A drive on the robot's thigh moves the foot through a push rod. This part is the lever between them. Heights are from the drive's output face.

- The output has a 10 mm spigot, four M3 threads and a 3 mm dowel on an 18 mm circle. Its own bearing is centred 6.5 mm behind the face.
- A second bearing, 25 × 32 × 4 mm, rated 840 N static, lies from 6.5 to 10.5 mm in a fixed barrel that ends at 10.5 mm.
- The rod's ball is 28 mm from the axis, centred at 19.5 mm, on an M3 screw. A spacer below it starts at 15.5 mm.
- Two fixed posts, 6.8 mm thick, stand on a 20 mm radius up to 15.5 mm. They lie 135° to either side of the lever's middle position and must stop it 75° each way.

Torque peaks at 10.5 N m. The controller limits the rod to 480 N, either way. Eighty a year, for dry indoor use.

The rod pulls well outboard of the drive, so the lever must reach through the second bearing. With 480 N at 19.5 mm and bearings 15 mm apart, that bearing carries 480 × 26/15 = 830 N, just inside its rating.

I mill one piece from 7075, first from the drive's side. A 25 mm journal, a light press fit in the second bearing, runs through the barrel. A 27 mm shoulder above it stops the bearing's inner ring and holds the arm 0.5 mm clear of the barrel.

The arm is 4.5 mm thick, from 11 to 15.5 mm, and is tapped for the rod's screw. A lug on each flank, 41.6° from the arm, meets a post after 75° of travel, so the stops need no extra parts.

The four drive screws sink 3.2 mm into the top, which keeps their heads below the rod. The dowel sets the angle. Three holes through the hub and two in the arm take out weight.

The part in FreeCAD (millimetres):

```python
"""Ankle crank. z from the drive's output face; the arm points along -y, and a lug on each flank meets a post of the support."""

import math
import FreeCAD as App
import Part
from FreeCAD import Vector

CRANK_SWEEP = 150
LEAD_IN = 0.3  # chamfer on seats, spigots and shaft ends
PRESS = 0.02
CLEAR = {2: 2.4, 2.5: 2.7, 3: 3.4, 4: 4.5}
COUNTERBORE = 6  # for an M3 cap screw
DOWEL = 3
BEARINGS = {"684": (4, 9, 4), "694": (4, 11, 4), "MR128": (8, 12, 3.5), "6800": (10, 19, 5), "6702": (15, 21, 4), "6802": (15, 24, 5), "6705": (25, 32, 4), "RAU3005": (30, 41, 5)}  # bore, outside, width
JOURNAL = {size: bore + PRESS / 4 for size, (bore, _, _) in BEARINGS.items()}  # shafts, k5
BACK_Z = -33
COVER = 2
DRIVE_LENGTH = COVER - BACK_Z
MOUNT_CIRCLE = 40
OUTPUT_Z = 4.5
OUTPUT_CIRCLE = 18
OUTPUT_SPIGOT = 10
OUTPUT_SHOULDER = 27
THIGH_HALF = DRIVE_LENGTH / 2
LEVER, LEVER_R, LEVER_X, LEVER_THICK = 28, 4.5, 37.5, 4.5  # axis to rod, radius of the arm's tip, top face from the thigh's middle, thickness
CRANK_D, CRANK_LUG_R, CRANK_NOTCH_R, CRANK_SUNK, CRANK_GAP = 28, 3, 3.6, 3.2, 0.5
SUPPORT_EAR_R = 3.4
FORK_X = THIGH_HALF + OUTPUT_Z


def polar(r, angle):
    return r * math.cos(math.radians(angle)), r * math.sin(math.radians(angle))


def on_circle(d, angles):
    return [polar(d / 2, a) for a in angles]


def spaced(count, first=0):
    return [first + 360 * k / count for k in range(count)]


def wrap(circles):
    """The outline that runs anticlockwise round circles (x, y, r); a negative r is a hollow bend."""
    normals = [math.degrees(math.atan2(b[1] - a[1], b[0] - a[0]) - math.acos((a[2] - b[2]) / math.dist(a[:2], b[:2]))) for a, b in zip(circles, circles[1:] + circles[:1])]
    touch = lambda c, angle: Vector(c[0], c[1], 0) + Vector(*polar(c[2], angle), 0)
    edges = []
    for k, c in enumerate(circles):
        come, go = normals[k - 1], normals[k]
        sweep = (go - come) % 360 if c[2] > 0 else -((come - go) % 360)
        edges.append(Part.Arc(touch(c, come), touch(c, come + sweep / 2), touch(c, go)).toShape())
        edges.append(Part.LineSegment(touch(c, go), touch(circles[(k + 1) % len(circles)], go)).toShape())
    return Part.Face(Part.Wire(edges))


def slab(face, z0, z1):
    return face.translated(Vector(0, 0, z0)).extrude(Vector(0, 0, z1 - z0))


def boss(d, z0, z1):
    return Part.makeCylinder(d / 2, z1 - z0, Vector(0, 0, z0))


def hole(d, z0, z1, at):
    return [Part.makeCylinder(d / 2, z1 - z0, Vector(u, v, z0)) for u, v in at]


def spigot(d, tip, root):
    """A boss with a lead-in at its tip."""
    lead = Part.makeCone(d / 2 - LEAD_IN, d / 2, LEAD_IN, Vector(0, 0, tip))
    return lead.fuse(boss(d, tip + LEAD_IN, root))


def seat(d, mouth, floor):
    """A bore with a lead-in at its mouth."""
    lead = Part.makeCone(d / 2 + LEAD_IN, d / 2, LEAD_IN, Vector(0, 0, mouth))
    return lead.fuse(boss(d, mouth + LEAD_IN, floor))


OUTPUT_HOLES = on_circle(OUTPUT_CIRCLE, spaced(4, 45))
OUTPUT_DOWEL = on_circle(OUTPUT_CIRCLE, [90])


def nestled(a, b, r):
    """The hollow bend of radius r between two circles that overlap or leave a gap under 2r, on the right of the way from a to b."""
    near, far, apart = a[2] + r + 0.01, b[2] + r + 0.01, math.dist(a[:2], b[:2])
    angle = math.degrees(math.atan2(b[1] - a[1], b[0] - a[0]) - math.acos((near ** 2 + apart ** 2 - far ** 2) / (2 * near * apart)))
    u, v = polar(near, angle)
    return a[0] + u, a[1] + v, -r


SUPPORT_TOP = LEVER_X - LEVER_THICK - CRANK_GAP
CRANK_LUG_ANGLE = 135 - CRANK_SWEEP / 2 - 2 * math.degrees(math.asin((CRANK_LUG_R + SUPPORT_EAR_R) / MOUNT_CIRCLE))

top, hub = LEVER_X - FORK_X, (0, 0, CRANK_D / 2)
first, second = [(*at, CRANK_LUG_R) for at in on_circle(MOUNT_CIRCLE, (270 - CRANK_LUG_ANGLE, 270 + CRANK_LUG_ANGLE))]

crank = slab(wrap([hub, nestled(hub, first, CRANK_NOTCH_R), first, (0, -LEVER, LEVER_R), second, nestled(second, hub, CRANK_NOTCH_R)]), top - LEVER_THICK, top)
crank = crank.fuse(boss(OUTPUT_SHOULDER, SUPPORT_TOP - FORK_X, top - LEVER_THICK))
crank = crank.fuse(spigot(JOURNAL["6705"], 0, SUPPORT_TOP - FORK_X)).removeSplitter()

crank = crank.cut(seat(OUTPUT_SPIGOT, 0, top))
holes = hole(CLEAR[3], 0, top, OUTPUT_HOLES)
holes += hole(COUNTERBORE, top - CRANK_SUNK, top, OUTPUT_HOLES)
holes += hole(4, 0, top, on_circle(OUTPUT_CIRCLE, (0, 180, 270)))
holes += hole(6, top - LEVER_THICK, top, on_circle(MOUNT_CIRCLE - 3, (249, 291)))
holes += hole(DOWEL + PRESS, 0, top, OUTPUT_DOWEL)
holes += hole(3, top - LEVER_THICK, top, [(0, -LEVER)])
for tool in holes:
    crank = crank.cut(tool)

result = crank.removeSplitter()
Part.show(result)
```
